When a driver pumps a strap ratchet, this piece turns the toothed wheels; pulled back by the fingers, it frees them. It slides along a ray from the spindle's axis in two side plates, whose inner faces are 73.2 mm apart, in slots 2.9 mm wide from 15 to 53 mm out. Each slot is widened by a spring's window from 29.7 to 41.3 mm. The wheels lie 30.3 to 36.3 mm either side of the centre, with teeth from 19 to 24 mm radius, and take 57 N m. The frame's rims, 27 to 30 mm from the centre, also guide the front edge. Strap fills the middle up to a 27 mm radius, and a 1.6 mm spring leg must hook in near the centre, about 33 mm out. The fingers reach in from a grip 114 mm from the axis and 9° below the ray; the handle itself slopes 17° down from the ray. 100,000 a year.

One stamping can be pawl, slide and finger bar: C45, 2.5 mm thick, hardened to 46 HRC and zinc plated. That leaves 0.2 mm of play on each face in the slots. Steel this hard can crack from the hydrogen that electroplating leaves in it, so the pawl is baked for some hours at about 200 °C straight after plating.

The teeth push back with 57 N m / 22 mm = 2.6 kN. Half of it, 4.6 mm from each plate's middle, bends the pawl by 5.9 N m. Beside the spring's hook slot 11 mm of width is left, so the stress is about 520 MPa, too much for soft steel.

The wings are 81 mm across and 24 mm long, so they bridge the spring's window wherever the pawl stands. Between them the front edge is set back 8 mm, clear of the strap. Pressed dimples centre the pawl between the plates.

Two 6 mm arms bend down 17° to follow the handle and carry a 68 mm wide bar, turned up for the fingers. The opening between the arms is 56 mm wide.

The model, in OpenSCAD:

```openscad
/* Drive pawl. */

$fn = 96;

SIDE_PLAY = 0.3;
CORNER = 1.25;
FRAME_T = 3;
INNER = 54;  // takes 50 mm webbing to EN 12195-2
WHEEL_T = 3;
WING_Y = 40.5;
TONGUE_Y = 26;
DIMPLE_H = 1;  // a dimple's top is wider than the sheet is thick by as much
DRIVE_ANGLE = 17;
DRIVE_T = 2.5;
DRIVE_TIP = 21.1;
DRIVE_WING = 45;
// set back from the wound strap
DRIVE_FRONT = 29;
DRIVE_DIMPLES = [28.5, 39.5];
CATCH_AT = 33.5;
CATCH_L = 20;
CATCH_W = 3;
WINDOW_AT = 43;
WINDOW_R = 3;
KNEE = 48.5;
ARM_Y = 34;
ARM_W = 6;
ARM_L = 24.5;
DRIVE_BEND = 3.8;
BAR_LIP = 3;
BAR_H = 3;
BAR_R = 2;
CHEEK_Y = INNER / 2 + FRAME_T;
PLATE_Y = CHEEK_Y + 2 * (WHEEL_T + SIDE_PLAY);
DRIVE_DIMPLE_AT = [for (x = DRIVE_DIMPLES, side = [-1, 1])
    [x, side * (2 * PLATE_Y - DRIVE_T - 3 * DIMPLE_H) / 2]];

eps = 0.01;
step = 360 / $fn;

// The drive pawl from its tongues to the knee: x, y, corner radius
half = [
    [DRIVE_FRONT, TONGUE_Y, WINDOW_R],
    [DRIVE_TIP, TONGUE_Y, CORNER],
    [DRIVE_TIP, WING_Y, CORNER],
    [DRIVE_WING, WING_Y, CORNER],
    [DRIVE_WING, ARM_Y, CORNER],
    [KNEE, ARM_Y, 0],
    [KNEE, ARM_Y - ARM_W, 0],
    [WINDOW_AT, ARM_Y - ARM_W, WINDOW_R]
];

middle = DRIVE_BEND + DRIVE_T / 2;
// x and z in the side view
along = [cos(DRIVE_ANGLE), -sin(DRIVE_ANGLE)];
up = [sin(DRIVE_ANGLE), cos(DRIVE_ANGLE)];
knee_end = [KNEE + middle * sin(DRIVE_ANGLE), -middle * (1 - cos(DRIVE_ANGLE))];
arm_end = knee_end + along * ARM_L;

function reverse(list) = [for (i = [len(list) - 1 : -1 : 0]) list[i]];

// An outline's corners from those on one side of the x axis.
function both_sides(half) = concat([for (p = half) [p[0], -p[1], p[2]]], reverse(half));

function xy(p) = [p[0], p[1]];
function unit(v) = v / norm(v);

// Rounds the square corners of an outline, each to its own radius.
function rounded(corners) = let (n = len(corners)) [
    for (i = [0 : n - 1])
        let (
            p = xy(corners[i]),
            r = corners[i][2],
            a = unit(xy(corners[(i + n - 1) % n]) - p),
            b = unit(xy(corners[(i + 1) % n]) - p)
        )
        each (r == 0 ? [p] : [
            for (t = [0 : step : 90]) p + r * (a + b) - r * (b * cos(t) + a * sin(t))
        ])
];

function from_arm_end(p) = arm_end + p[0] * along + p[1] * up;

// Side view of the arms and the finger bar, as a line at height d over the sheet's middle.
function bent_line(d) = concat(
    [[KNEE - eps, d]],
    [for (i = [0 : 5]) let (t = DRIVE_ANGLE * i / 5)
        [KNEE, -middle] + (middle + d) * [sin(t), cos(t)]],
    [for (t = [0 : step : 90])
        from_arm_end([BAR_LIP, middle] + (middle - d) * [sin(t), -cos(t)])],
    [from_arm_end([BAR_LIP + middle - d, middle + BAR_H])]
);

module cones(points) {
    for (p = points)
        translate([p[0], p[1], -eps])
            cylinder(
                h = DIMPLE_H + eps,
                r1 = (DRIVE_T + 3 * DIMPLE_H) / 2 + eps,
                r2 = (DRIVE_T + DIMPLE_H) / 2
            );
}

// Presses dimples into a sheet that lies about z = 0.
module dimple(points) {
    difference() {
        union() {
            children();
            translate([0, 0, DRIVE_T / 2]) cones(points);
        }
        translate([0, 0, -DRIVE_T / 2]) cones(points);
    }
}

module plate() {
    linear_extrude(DRIVE_T, center = true)
        difference() {
            polygon(rounded(both_sides(half)));
            // the spring hooks in here
            hull()
                for (side = [-1, 1])
                    translate([CATCH_AT, side * (CATCH_L - CATCH_W) / 2])
                        circle(d = CATCH_W);
        }
}

module at_arm_end() {
    translate([arm_end[0], 0, arm_end[1]])
        rotate([0, DRIVE_ANGLE, 0])
            children();
}

// The opening between the arms, up to the finger bar
module window() {
    length = ARM_L + 2 * middle;
    width = 2 * (ARM_Y - ARM_W);
    linear_extrude(2 * DRIVE_T, center = true)
        offset(r = WINDOW_R) offset(delta = -WINDOW_R)
            translate([-length, -width / 2])
                square([length, width]);
}

module bar_corners() {
    for (side = [0, 1])
        mirror([0, side, 0])
            translate([BAR_LIP + middle, ARM_Y - BAR_R, middle + BAR_H - BAR_R])
                rotate([90, 0, 90])
                    linear_extrude(2 * DRIVE_T, center = true)
                        difference() {
                            square(BAR_R + eps);
                            circle(BAR_R);
                        }
}

module arms_and_bar() {
    difference() {
        rotate([90, 0, 0])
            linear_extrude(2 * ARM_Y, center = true)
                polygon(concat(bent_line(DRIVE_T / 2), reverse(bent_line(-DRIVE_T / 2))));
        at_arm_end() {
            window();
            bar_corners();
        }
    }
}

union() {
    dimple(DRIVE_DIMPLE_AT) plate();
    arms_and_bar();
}
```
